Cloth is stitched on this part, the sewing surface of an embroidery machine. The needle's axis is the datum, with heights from the pads that carry the part.

- Pads with M3 threads, 22.5 mm to each side, at 13 mm in front of the needle and 45 mm behind it. They belong to a fork 54 mm wide that runs from 20 mm in front to 51 mm behind, open over 36 mm in the middle. It touches this part only at the pads, whose inner corners lie 60 mm apart across the diagonal.
- The needle's blade is 0.75 mm thick and passes 20 times a second.
- A knife swings under the part, 0.05 mm below the pads' level.
- The hooped cloth hangs 3.2 mm above the pads.
- The arm's lid starts 52.5 mm behind the needle.
- A heavy garment and the presser foot push down with up to 30 N.
- Cloth and thread slide over it all day; 200 a year.

Nothing here may catch thread, and no coating would last, so the plate is polished stainless steel. It is laser-cut, and the holes are then drilled and countersunk.

At 3 mm thick it comes within 0.2 mm of the cloth. It also takes the countersunk M3 heads, which leaves the top smooth. The underside is plain, as the knife passes only 0.05 mm below. Even if a strip 30 mm wide carried the load alone across the 60 mm between opposite pads, it would sag 30 × 60³ / (48 × 193,000 × 67.5) = 0.01 mm, which leaves the knife 0.04 mm. A laser-cut blank can bow by more than that, so the underside is ground flat within 0.02 mm, which still leaves the knife 0.02 mm.

The needle hole is 2 mm. That leaves 0.6 mm round the blade if the needle bends a little, and still supports the cloth close to the stitch. Left sharp, the hole's rims and the plate's upper outline would fray thread and snag cloth. Both rims of the hole therefore have a radius of 0.3 mm and the upper outline one of 0.5 mm, all polished.

The outline, 56 × 72 mm with 3 mm corners, covers the fork and stops 0.5 mm short of the arm's lid.

The part in OpenSCAD (millimetres):

```openscad
// Needle plate.

$fn = 96;
eps = 0.01;

PLATE_T = 3;
PLATE_X = 28;         // half the width
PLATE_Y = [-20, 52];
CORNER_R = 3;
TOP_R = 0.5;          // cloth slides over the upper outline

NEEDLE_D = 2;
RIM_R = 0.3;          // thread runs over both rims

SCREW_M = 3;
SCREW_CLEAR = 3.4;
PLATE_SCREWS = [for (x = [-22.5, 22.5], y = [-13, 45]) [x, y]];

function arc(centre, r, from, to, steps = 24) =
    [for (i = [0 : steps])
        let (a = from + (to - from) * i / steps)
        centre + r * [cos(a), sin(a)]];

// A round corner of the plate, with its upper edge rounded.
module corner() {
    rotate_extrude()
        polygon(concat(
            [[0, 0], [CORNER_R, 0]],
            arc([CORNER_R - TOP_R, PLATE_T - TOP_R], TOP_R, 0, 90),
            [[0, PLATE_T]]
        ));
}

module blank() {
    hull()
        for (x = [-PLATE_X + CORNER_R, PLATE_X - CORNER_R],
             y = [PLATE_Y[0] + CORNER_R, PLATE_Y[1] - CORNER_R])
            translate([x, y, 0])
                corner();
}

module needle_hole() {
    rim = NEEDLE_D / 2 + RIM_R;
    rotate_extrude()
        polygon(concat(
            [[0, -eps], [rim, -eps]],
            arc([rim, RIM_R], RIM_R, 270, 180),
            arc([rim, PLATE_T - RIM_R], RIM_R, 180, 90),
            [[rim, PLATE_T + eps], [0, PLATE_T + eps]]
        ));
}

// For ISO 10642 heads.
module screw_hole() {
    head_r = 1.12 * SCREW_M + 0.05;
    depth = head_r - SCREW_CLEAR / 2;
    translate([0, 0, -eps])
        cylinder(d = SCREW_CLEAR, h = PLATE_T + 2 * eps);
    translate([0, 0, PLATE_T - depth])
        cylinder(r1 = SCREW_CLEAR / 2, r2 = head_r + eps, h = depth + eps);
}

difference() {
    blank();  // the underside is ground flat within 0.02
    needle_hole();
    for (p = PLATE_SCREWS)
        translate(p)
            screw_hole();
}
```
